- The outer half of a two-piece wheel for a small pneumatic tyre with a tube; the halves part so that the tyre can be changed with hex keys.
- Datum: the plane where the halves meet, counted outward.
- Tyre bead: 100.8 mm at its heel, which sits at 25, on a 5 degree seat 10 long.
- Inner half: its 3 mm web lies against this part, and four M5×10 screws come through it on an 82 circle.
- Hub: a 34.9 mm pilot stands 3 mm past the datum and centres this half. Four M6×16 bolts from outside, on a 55 circle, pass both halves into the hub's threads, which are 7 mm deep.
- The tube's angled valve has a 7.7 mm stem. It comes inward along the meeting plane, then turns outward and ends at 31. A pump head 22 mm across must fit over it.
- 185 N of weight, 20 N m of torque, mud and stones. 240 a year.

The tyre's seat must run true to the hub's pilot, which suits a lathe. At 240 a year 6061 bar needs no casting tool. The half is turned as a dish 30 mm long, then milled. Its inside is anodised black; the rest stays bare.

Outside, a 99 mm barrel rises over the 5 degree seat to 100.8 and ends in a flange 123 across and 5 thick. Inside, eight pockets are sunk to a 7 mm web, so the bolts reach 6 mm into the hub. Spokes 4 mm thick remain, which climb from 16 mm high at the boss to 28 at the barrel. The bolts' heads stand on the web between them.

The 35 mm bore fits the pilot. The M5 screws find tapped holes here, so no nuts are needed.

The valve stands at a radius of 35. There a pocket is nearly 23 mm wide between spokes, just enough for the pump head. The stem lies in a slot 8.5 mm wide, open at the meeting face, so the tube drops in before the wheel is closed.

CAD program (CadQuery, mm):

```python
"""Outer rim."""

from math import asin, cos, pi, radians, sin, tan
import cadquery as cq

CLEAR = {3: 3.4, 4: 4.5, 5: 5.5, 6: 6.6}  # clearance holes by thread
TRACK = 470
GEAR_Y = 144
COUPLING_L = 20
DISC_T = 3
DISC_FLOAT = 0.25
BEARING_W = 12
SPACER_L = 13
AXLE_HEAD_L = 10.5
HUB_NECK_L = 11
HUB_FLANGE_T = 7
HUB_PILOT = 35
HUB_CIRCLE = 55
COUPLING_Y = GEAR_Y + 4
DISC_Y = COUPLING_Y + COUPLING_L + DISC_FLOAT
AXLE_Y = DISC_Y + DISC_T + DISC_FLOAT
BEARING_Y = (AXLE_Y + AXLE_HEAD_L, AXLE_Y + AXLE_HEAD_L + BEARING_W + SPACER_L)
HUB_Y = BEARING_Y[1] + BEARING_W
RIM_D, RIM_BORE, RIM_W, RIM_LIP = 123, 94, 70, 5
BEAD_D, BEAD_TAPER, BEAD_SEAT = 100.8, 5, 10  # ETRTO rim diameter code 4 with tapered bead seats
BARREL_D = BEAD_D - 2 * BEAD_SEAT * tan(radians(BEAD_TAPER))
INNER_WEB, OUTER_WEB, RIM_SCREW_CIRCLE = 3, 7, 82
SPOKES, SPOKE_W, POCKET_R, BOSS_D, BOSS_H, RIM_CHAMFER = 8, 4, 4.5, 42, 16, 2
VALVE_R = 35  # a pump head of 22 fits between barrel and spokes
VALVE_HOLE = 8.5
SPLIT_Y = HUB_Y + HUB_NECK_L + HUB_FLANGE_T + INNER_WEB
OUTER_RIM_L = TRACK / 2 + RIM_W / 2 - SPLIT_Y


def circle(d, start=45, count=4):
    """Points on a bolt circle."""
    return [(d / 2 * cos(radians(start + k * 360 / count)), d / 2 * sin(radians(start + k * 360 / count))) for k in range(count)]


def rim_barrel(length, bore):
    """The outside of a rim half, from the split at z = 0 over bead seat and flange to the face."""
    barrel, bead, lip, heel = BARREL_D / 2, BEAD_D / 2, RIM_D / 2, length - RIM_LIP
    return [(bore / 2, 0.5), (bore / 2 + 0.5, 0), (barrel - 0.5, 0), (barrel, 0.5), (barrel, heel - BEAD_SEAT), (bead, heel), (lip - 1, heel), (lip, heel + 1),
            (lip, length - 1.5), (lip - 1.5, length), (RIM_BORE / 2 + RIM_CHAMFER, length), (RIM_BORE / 2, length - RIM_CHAMFER)]


def rim_pocket():
    """The hollow between two spokes, about +x."""
    inner, outer = BOSS_D / 2, RIM_BORE / 2
    a = pi / SPOKES - asin(SPOKE_W / 2 / inner)
    b = pi / SPOKES - asin(SPOKE_W / 2 / outer)
    return (
        cq.Workplane("XY", origin=(0, 0, OUTER_WEB))
        .moveTo(inner * cos(a), -inner * sin(a))
        .threePointArc((inner, 0), (inner * cos(a), inner * sin(a)))
        .lineTo(outer * cos(b), outer * sin(b))
        .threePointArc((outer, 0), (outer * cos(b), -outer * sin(b)))
        .close()
        .extrude(OUTER_RIM_L)
        .edges("|Z")
        .fillet(POCKET_R)
    )


rim = (
    cq.Workplane("XZ")
    .polyline([*rim_barrel(OUTER_RIM_L, HUB_PILOT), (BOSS_D / 2, BOSS_H), (HUB_PILOT / 2 + 0.5, BOSS_H), (HUB_PILOT / 2, BOSS_H - 0.5)])
    .close()
    .revolve(360, (0, 0, 0), (0, 1, 0))
)
pocket = rim_pocket()
for k in range(SPOKES):
    rim = rim.cut(pocket.rotate((0, 0, 0), (0, 0, 1), k * 360 / SPOKES))
for holes, d in ((circle(HUB_CIRCLE), CLEAR[6]), (circle(RIM_SCREW_CIRCLE), 5), ([(VALVE_R, 0)], VALVE_HOLE)):
    rim = rim.cut(cq.Workplane("XY").pushPoints(holes).circle(d / 2).extrude(OUTER_WEB))
# the valve's stem lies in this slot
rim = rim.cut(cq.Workplane("XY").box(RIM_D, VALVE_HOLE, VALVE_HOLE, centered=(False, True, False)).translate((VALVE_R, 0, 0)))

result = rim
```
